Needed: the rotating housing of a drone's outrunner motor, 1,800 a year. It joins magnets, shaft and propeller. Depths count down from its top face, in mm.
- A steel magnet ring, 66 outside and 14 high, is bonded inside from depth 8 to 22.
- A ground shaft of 8.04 is pressed through the centre; its 11 mm head rests on the top face.
- The propeller's hub sits on the top face, held by two M3 screws 13 either side of the axis.
- A washer, 8.2 × 10.6, that preloads the bearings pushes up at depth 4.
- Fixed coils reach radius 28.4 and depth 7. The fixed base, 66 across, begins at depth 29.8.
- It runs at up to 5,200 rpm, with 50 N of thrust and 1.5 N m.
- Cooling air must pass through it; rain gets in.

At 5,200 rpm the magnets must run true to the shaft. I turn the bell from 6061-T6 bar and cut skirt, magnet seat and shaft bore in one chucking, so they share an axis.

The magnet seat is 66.06 mm, which leaves 0.03 mm all round for adhesive, and a shoulder at depth 8 sets the ring's height. The outside is 68 mm, so only about 1 mm of wall surrounds the ring. That is enough, because the steel ring itself carries the magnets' pull.

The shaft bore is 8.00 mm, a 0.04 mm press. The roof is 4 mm thick out to radius 17, which gives the M3 screws eight threads, and it thins toward the rim to save weight. Six 12.5 mm holes at radius 23.5 let air through and leave 11 mm of metal between them. The skirt ends at depth 27.5, 2.3 mm above the base.

The part in CadQuery (millimetres):

```python
"""Motor bell, skirt down. Its top face lies at z = 41, so a depth in the brief is 41 - z."""

import cadquery as cq

MOTOR_D = 68
MOTOR_TOP = 41
RING_D, RING_Z, RING_H = 66, 19, 14
BELL_SKIRT, BELL_ROOF, BELL_VENT, BELL_VENT_R = 13.5, 37, 12.5, 23.5
SHAFT_D = 8
HUB_SCREW_Y = 13

BELL_OUTSIDE = [(MOTOR_D / 2, BELL_SKIRT), (MOTOR_D / 2, BELL_ROOF), (MOTOR_D / 2 - 1, BELL_ROOF + 1.2), (17, MOTOR_TOP), (SHAFT_D / 2, MOTOR_TOP)]
BELL_INSIDE = [(SHAFT_D / 2, BELL_ROOF), (RING_D / 2 - 3, BELL_ROOF), (RING_D / 2 - 1, BELL_ROOF - 2), (RING_D / 2 - 1, RING_Z + RING_H),
               (RING_D / 2 + 0.03, RING_Z + RING_H), (RING_D / 2 + 0.03, BELL_SKIRT + 0.3), (RING_D / 2 + 0.3, BELL_SKIRT)]

bell = cq.Workplane("XZ").polyline(BELL_OUTSIDE + BELL_INSIDE).close().revolve(360, (0, 0, 0), (0, 1, 0))

roof = cq.Workplane("XY", origin=(0, 0, BELL_ROOF))
vents = roof.polarArray(BELL_VENT_R, 0, 360, 6).circle(BELL_VENT / 2).extrude(MOTOR_TOP - BELL_ROOF)
hub_screws = roof.pushPoints([(0, HUB_SCREW_Y), (0, -HUB_SCREW_Y)]).circle(3 / 2).extrude(MOTOR_TOP - BELL_ROOF)

result = bell.cut(vents).cut(hub_screws)
```
